The left lower leg of a 16 kg humanoid, three a year, hangs from a metal knee plate and holds the ankle's drive. From the knee axis in the leg's middle plane, the 7 mm thick plate's inner face is 25 mm outward; it has a 64 mm disc on the axis, and its 36 mm wide arm runs 100 mm down, leaning 17 degrees forward, with M3 threads 55 to 94 mm along it in two rows 26 mm apart, answered by a 34x48x3 mm clamp plate on the inner side. The thigh's 92 mm round housing turns on the same axis as the knee folds by 135 degrees. The ankle axis is 162 mm lower, with the drive's output face 21 mm outward; its case has a 58 mm nose, an 85 mm body from 8 mm behind that face, a 92 mm back from 30 mm behind it, and six M4 threads on a 72 mm circle in the body's front. Two screwed wear pads cover the front, a 20 mm wide rubber stop is glued round the ankle, three leads pass, an M2.5 insert in the outer side takes a marker, a step brings 238 N and each drive 33.5 N m.

The shin is mostly a holder for two round things, so I sinter it in PA12 and let the housings shape it. At the top a 96 mm hollow clears the thigh's housing by 2 mm. At the bottom a ring of 92 mm outside diameter holds the ankle drive and gives the rubber stop its seat.

The body lies mostly forward of the knee axis, which leaves room behind for folding, and the leaning arm runs down its middle. The arm sits 4 mm deep in the outer cheek. Its screws pull through 30 mm of solid nylon against the clamp plate, so the joint doesn't depend on threads in plastic. A slot between the screw rows saves weight.

The drive's six screws get 7 mm seats for metal sleeves. Each carries 33.5 / (6 × 0.036) = 155 N, about 7 MPa on the nylon. Sintering can't hold the sleeves' press fit, nor the 0.05 mm by which each head squeezes the nylon. So the holes are sintered at 6 mm with 0.6 mm of stock on their lands, then reamed to 7 mm and spot-faced to leave 3.05 mm; the program gives the finished sizes. Recesses hold the wear pads, and an open clip takes the leads.

CAD program (CadQuery, mm):

```python
"""Shin left."""

from math import cos, radians, sin
import cadquery as cq

X, Y, Z = cq.Vector(1, 0, 0), cq.Vector(0, 1, 0), cq.Vector(0, 0, 1)
FAR = 400
SHIN = 162
LEG_FACE, ANKLE_FACE = 24, 21  # output faces, from the leg's middle plane
CLEAR = {2.5: 2.9, 3: 3.4, 4: 4.5}
INSERT_LENGTH = {2.5: 4, 3: 5, 4: 8}
SEAT = 4  # length of the metal sleeve under the head of each drive screw
SLEEVE_D = 7
SLEEVE_HEAD = (10, 1)
SPOT_FACE_D, SLEEVE_SQUEEZE = 10.5, 0.05
LEAD_IN = 0.6
CLIP, CLIP_BORE, CLIP_SLIT = (12, 12, 6), 7, 3  # open clips on the legs; the wires go in one by one
SEAM, PRINTED_PLAY = 0.5, 0.4
DRIVE_D, DRIVE_LENGTH = 92, 44
DRIVE_BODY_D, DRIVE_STEP = 85, -30
DRIVE_NOSE_D, DRIVE_FLANGE = 58, -8
OUTPUT_D = 54
CASE_CIRCLE = 72
RING_D, RING_TOP, RING_BEVEL = 92, -1.5, 4.5
SHIN_FRONT, SHIN_INNER, SHIN_OUTER = -53, -12, 29
SHIN_STEP = [(-70, -79), (-18, -119), (30, -119)]  # under this line the shin's cheek steps back to the ankle's ring
SHIN_ROWS = [
    (1, SHIN_INNER, SHIN_OUTER, SHIN_FRONT, 0, 8),
    (-56, SHIN_INNER, SHIN_OUTER, SHIN_FRONT, 13, 8),
    (-106, SHIN_INNER, SHIN_OUTER, SHIN_FRONT, 8, 2),
    (-SHIN, -9, 19, -45, 20, 4),
]  # z, inner, outer, front, back, bevel
KNEE_GAP = 2
SHIN_PAD, SHIN_PAD_Z, SHIN_PAD_SCREW = (29, 50, 5), -25, -16
ANKLE_PAD, ANKLE_PAD_AT = (17, 18, 6), (10, -49, -125)
PAD_X = 2
PAD_SUNK = 1
KNEE_DISC_D, KNEE_HUB, KNEE_PLATE, KNEE_ARM, KNEE_ARM_WIDTH, KNEE_ARM_LEAN = 64, 1, 7, 100, 36, 17
KNEE_ARM_HOLES = [(x, -55 - 13 * k) for x in (-13, 13) for k in range(4)]
CLAMP_THICK, CLAMP_SCREW = 3, 40


def axes(origin, z, y):
    """A place with the given z and y directions."""
    return cq.Location(cq.Plane(cq.Vector(*origin), y.cross(z), z))


def on_circle(d, angles):
    return [(d / 2 * cos(radians(a)), d / 2 * sin(radians(a))) for a in angles]


def pos(x, y, z=0):
    return cq.Location(cq.Vector(x, y, z))


def turn(axis, angle):
    return cq.Location(cq.Vector(0, 0, 0), axis, angle)


OVER = turn(Y, 180)
CASE_HOLES = on_circle(CASE_CIRCLE, range(30, 360, 60))
KNEE_OUTPUT = turn(X, -KNEE_ARM_LEAN) * axes((LEG_FACE, 0, 0), X, Z)
ANKLE_DRIVE = axes((ANKLE_FACE, 0, -SHIN), X, -Z) * turn(Z, 60)
SHIN_CLIP = axes((6, 15.5, -86), X, Y)
SHIN_SPOT = axes((SHIN_OUTER, -37, -32), X, Z)
SHIN_PAD_AT = axes((PAD_X + 3, SHIN_FRONT + PAD_SUNK, SHIN_PAD_Z), -Y, Z)
ANKLE_PAD_PLACE = axes(ANKLE_PAD_AT, -Y, Z)
CLAMP_AT = KNEE_OUTPUT * pos(0, 0, KNEE_HUB + KNEE_PLATE + CLAMP_THICK - CLAMP_SCREW) * OVER
CLAMP_SIZE, CLAMP_CENTRE = (KNEE_ARM_WIDTH - 2, 48), (0, (KNEE_ARM_HOLES[0][1] + KNEE_ARM_HOLES[-1][1]) / 2)


def block(x0, x1, y0, y1, z0, z1, place, radius=0):
    body = cq.Workplane("XY", origin=(x0, y0, z0)).box(x1 - x0, y1 - y0, z1 - z0, centered=False)
    if radius:
        body = body.edges("|Z").fillet(radius)
    return body.val().moved(place)


def slab(size, z0, z1, place, radius=0, play=0):
    w, h = size[0] / 2 + play, size[1] / 2 + play
    return block(-w, w, -h, h, z0, z1, place, radius)


def turned(points, place):
    """Revolves a figure in (radius, z) about the z axis of a place."""
    return cq.Workplane("XZ").polyline(points).close().revolve(360, (0, 0, 0), (0, 1, 0)).val().moved(place)


def pins(place, d, z0, z1, points=((0, 0),)):
    """Cylinders from z0 to z1 at points (x, y) of a place."""
    return (
        cq.Workplane(cq.Plane(place))
        .workplane(offset=z0)
        .pushPoints(list(points))
        .circle(d / 2)
        .extrude(z1 - z0)
    )


def sleeve_land(length):
    return length - SLEEVE_HEAD[1] + SLEEVE_SQUEEZE


def insert_hole(place, d, beyond=2):
    return pins(place, d + 1, -INSERT_LENGTH[d] - beyond, 0)


def drive_ring(place):
    """The sleeve and end wall that hold a leg drive."""
    r = RING_D / 2
    return turned(
        [(0, DRIVE_STEP + SEAM), (r, DRIVE_STEP + SEAM), (r, RING_TOP - RING_BEVEL), (r - RING_BEVEL, RING_TOP), (0, RING_TOP)],
        place,
    )


def drive_pocket(place):
    """Room for a drive, 0.3 clear, with lead-ins; its nose is the pilot and its flange the stop."""
    nose, body, back = (DRIVE_NOSE_D + PRINTED_PLAY) / 2, DRIVE_BODY_D / 2 + 0.3, DRIVE_D / 2 + 1
    return turned(
        [
            (0, 0),
            (nose, 0),
            (nose, DRIVE_FLANGE + LEAD_IN),
            (nose + LEAD_IN, DRIVE_FLANGE),
            (body, DRIVE_FLANGE),
            (body, DRIVE_STEP + SEAM + LEAD_IN),
            (body + LEAD_IN, DRIVE_STEP + SEAM),
            (back, DRIVE_STEP + SEAM),
            (back, -DRIVE_LENGTH - 10),
            (0, -DRIVE_LENGTH - 10),
        ],
        place,
    )


def bevelled(x0, x1, y0, y1, bevels, z):
    """A rectangle with its four corners bevelled: at (x0, y0), (x1, y0), (x1, y1), (x0, y1)."""
    a, b, c, d = bevels
    points = [(x0, y0 + a), (x0 + a, y0), (x1 - b, y0), (x1, y0 + b), (x1, y1 - c), (x1 - c, y1), (x0 + d, y1), (x0, y1 - d)]
    return cq.Wire.makePolygon([cq.Vector(x, y, z) for x, y in points], close=True)


def link_sections(rows):
    return [bevelled(x0, x1, front, back, (3, bevel, 3, 3), z) for z, x0, x1, front, back, bevel in rows]


def knee_plate(thickness, place, play=0):
    width, length = KNEE_ARM_WIDTH + 2 * play, KNEE_ARM + play
    arm = cq.Workplane("XY").center(0, -length / 2).rect(width, length).extrude(thickness).edges("|Z").fillet(3)
    neck = cq.selectors.BoxSelector((-width, -KNEE_DISC_D / 2, -1), (width, -5, thickness + 1))
    return (
        cq.Workplane("XY")
        .circle(KNEE_DISC_D / 2 + play)
        .extrude(thickness)
        .union(arm)
        .edges("|Z")
        .edges(neck)
        .fillet(10)
        .val()
        .moved(place)
    )


def make_shin_left():
    """Wraps the knee, takes the knee plate in its outer cheek and holds the ankle drive."""
    step_x = ANKLE_FACE + RING_TOP
    step = (
        cq.Workplane("YZ", origin=(step_x, 0, 0))
        .polyline([*SHIN_STEP, (30, -FAR), (-70, -FAR)])
        .close()
        .extrude(40 - step_x)
    )
    clamp_middle = CLAMP_AT * pos(*CLAMP_CENTRE)
    w, h, t = CLIP[0] / 2, CLIP[1] / 2, CLIP[2] / 2

    shin = (
        cq.Workplane(obj=cq.Solid.makeLoft(link_sections(SHIN_ROWS), True))
        .cut(step)
        .cut(pins(ANKLE_DRIVE, RING_D, RING_TOP, 20))
        .cut(pins(KNEE_OUTPUT, RING_D + 2 * KNEE_GAP, -60, -SEAM))
        .cut(pins(KNEE_OUTPUT, OUTPUT_D + 3, -1, 10))
        .cut(knee_plate(5, KNEE_OUTPUT * pos(0, 0, KNEE_HUB), 0.2))
    )

    # ankle drive
    shin = (
        shin.union(drive_ring(ANKLE_DRIVE))
        .union(slab(ANKLE_PAD, -12, 0, ANKLE_PAD_PLACE, 2))
        .cut(drive_pocket(ANKLE_DRIVE))
        .cut(pins(ANKLE_DRIVE, SLEEVE_D, DRIVE_FLANGE - SEAM, DRIVE_FLANGE + SEAT, CASE_HOLES))
        .cut(pins(ANKLE_DRIVE, SPOT_FACE_D, DRIVE_FLANGE + sleeve_land(SEAT), DRIVE_FLANGE + SEAT + 4, CASE_HOLES))
    )

    # knee clamp
    shin = (
        shin.cut(slab(CLAMP_SIZE, 0, 12, clamp_middle, 3, 0.3))
        .cut(slab((14, 34), -CLAMP_SCREW, 0, clamp_middle, 5))
        .cut(pins(CLAMP_AT, CLEAR[3], -CLAMP_SCREW, 0, KNEE_ARM_HOLES))
    )

    # pads and inserts
    shin = (
        shin.cut(slab(SHIN_PAD, 0, 3, SHIN_PAD_AT, 2, 0.2))
        .cut(insert_hole(SHIN_PAD_AT * pos(0, SHIN_PAD_SCREW), 3))
        .cut(slab(ANKLE_PAD, 0, 4, ANKLE_PAD_PLACE, 2, 0.2))
        .cut(insert_hole(ANKLE_PAD_PLACE, 3))
        .cut(insert_hole(SHIN_SPOT, 2.5, 0.5))
    )

    # cable clip
    return (
        shin.union(slab(CLIP, -t, t, SHIN_CLIP, 3))
        .union(block(-w, w, -h - 2, 0, -t, t, SHIN_CLIP))
        .cut(pins(SHIN_CLIP, CLIP_BORE, -t, t))
        .cut(block(-CLIP_SLIT / 2, CLIP_SLIT / 2, 0, CLIP[1], -t, t, SHIN_CLIP))
    )


result = make_shin_left()
```
